An incubator's outer door weighs 8 kg and rests on this lower hinge, which holds an upright 14.9 mm pin at x 301, y -40 and bears the door's bush flange at z 88 (mm from the cabinet's middle, its front frame and the bench). It fixes to the frame's face at y 0 and the base's top at z 26.5, between a trough ending at x 262 and a plinth with inner faces at x 314 and y -66. With 50 N on the door's edge it takes 128 N downward and 74 N sideways; at 200° of swing a 10 mm screw head under the door, with its axis at x 318, y -13 and reaching from z 83 to 89, must come to rest against it, and 2,000 are needed a year.

The door's whole weight comes down 40 mm in front of the frame, so the hinge is an angle: an arm under the door and a leg down the frame. I cut it from 4 mm S235 by laser and bend it once. The leg is 61.5 mm high and reaches the base, so it can be welded to both frame and base. The powder coat follows these welds and the pin's, with the pin masked so that the door's bush still fits over it.

The arm is 49 mm wide. At the bend, 32 mm from the pin, the downward load gives 128 x 32 / (49 x 4² / 6) = 31 MPa, far below a yield of 235. The 4 mm also gives the pin a seat before it is welded; its hole is 15 mm. The 0.1 mm of play over 4 mm of depth lets the pin lean by 1.4°, so a jig must hold it square for the weld.

The right edge lies at x 313, where the screw head meets it at 200°. The arm's edge runs from z 84 to 88, wholly within the head's height. The left edge, at x 264, clears the trough by 2 mm.

The part in OpenSCAD (millimetres):

```openscad
// Lower hinge. x and y are the brief's; z = 0 is the arm's top, 88 above the bench.

$fn = 96;

PLATE = 4;
DECK = 26.5;
DOOR_FOOT = 89;
DOOR_PIVOT = [301, -40];
HINGE_X = [264, 313];
PIN_D = 14.9;
BUSH_FLANGE = 1;
HINGE_TOP = DOOR_FOOT - BUSH_FLANGE;
CORNER_R = 6;
eps = 0.01;

function arc(c, r, from, to) =
    let (n = $fn / 4)
    [for (i = [0:n]) let (a = from + (to - from) * i / n) c + r * [cos(a), sin(a)]];

// Section of bent sheet: outer faces along the axes, legs reaching to -width and -height; r inside the bend.
module bent(t, r, width, height) {
    c = [-(r + t), -(r + t)];
    polygon(concat(
        [[0, -height]],
        arc(c, r + t, 0, 90),
        [[-width, 0], [-width, -t]],
        arc(c, r, 90, 0),
        [[-t, -height]]
    ));
}

// Waste outside a rounded corner at the origin, with the metal towards +x and +y.
module corner_waste(r) {
    difference() {
        translate([-eps, -eps]) square(r + eps);
        translate([r, r]) circle(r);
    }
}

difference() {
    translate([HINGE_X[0], 0, 0])
        rotate([90, 0, 90])
            linear_extrude(HINGE_X[1] - HINGE_X[0])
                bent(PLATE, PLATE, 12 - DOOR_PIVOT[1], HINGE_TOP - DECK);

    translate([0, 0, -PLATE - eps])
        linear_extrude(PLATE + 2 * eps) {
            translate([HINGE_X[0], DOOR_PIVOT[1] - 12]) corner_waste(CORNER_R);
            translate([HINGE_X[1], DOOR_PIVOT[1] - 12]) mirror([1, 0]) corner_waste(CORNER_R);
            translate(DOOR_PIVOT) circle(PIN_D / 2 + 0.05);
        }
}
```
